The cast base of a robot arm has a hand opening in its side. Behind it sits a small circuit board with a lithium cell, which a fitter changes every few years.

Requirements, measured from the centre of the opening's land:
- Close the opening, 110 mm wide and 76 mm high, whose middle lies 4 mm below the centre. The flat land round it measures 156 × 120 mm.
- Use the four M5 threads in the land, at ±66 mm across and ±48 mm up and down.
- Carry the board on the inside, 7 mm off the cover and centred on the opening. It is 90 × 60 mm, with 3.2 mm holes 80 × 50 mm apart. Board and cover come away together.
- Show no screw heads outside except those on the land.
- Indoor factory air; an occasional knock from a boot.
- 300 a year.

This is a flat lid that doubles as the board's carrier, so I cut it from 3 mm DC01 sheet by laser and paint it. There is nothing to bend. The outline follows the land, 156 × 120 mm with 5 mm corners, so no edge stands out to catch a boot.

Four 5.5 mm holes meet the M5 threads, 12 mm in from each edge.

The board needs four posts without screws showing outside. I use blind self-clinching M3 standoffs, 10 mm long, pressed into the sheet so that 7 mm stand out inside. Soft DC01 flows round their heads, which end flush with the outer face. Their holes are reamed to 4.2 mm, because the grip depends on the fit. They lie at ±40 mm across and at 21 mm above and 29 mm below the centre, which puts the board in the middle of the opening with 10 mm free at each side and 8 mm above and below.

CAD program (CadQuery, mm):

```python
"""Side cover."""

import cadquery as cq

SHEET = 3.04
CLEARANCE = {3: 3.4, 4: 4.5, 5: 5.5, 6: 6.6, 8: 9, 10: 11, 12: 13.5, 16: 17.5, 20: 22}
HATCH_W, HATCH_H = 156, 120
BOARD_W = 90
BOARD_H = 60
BOARD_INSET = 5
BOARD_DROP = 4


def grid(us, vs):
    return [(u, v) for u in us for v in vs]


HATCH_HOLES = grid((-66, 66), (-48, 48))
BOARD_HOLES = grid((BOARD_W / 2 - BOARD_INSET, BOARD_INSET - BOARD_W / 2), (BOARD_H / 2 - BOARD_INSET, BOARD_INSET - BOARD_H / 2))
STANDOFF_HOLE = 4.2
STANDOFF_HOLES = [(u, v - BOARD_DROP) for u, v in BOARD_HOLES]

result = (
    cq.Workplane("XY")
    .box(HATCH_W, HATCH_H, SHEET, centered=(True, True, False))
    .edges("|Z")
    .fillet(5)
    # Clearance holes over the tapped ones of the hatch
    .faces(">Z")
    .workplane(origin=(0, 0, SHEET))
    .pushPoints(HATCH_HOLES)
    .hole(CLEARANCE[5])
    .faces(">Z")
    .workplane(origin=(0, 0, SHEET))
    .pushPoints(STANDOFF_HOLES)
    .hole(STANDOFF_HOLE)
)
```
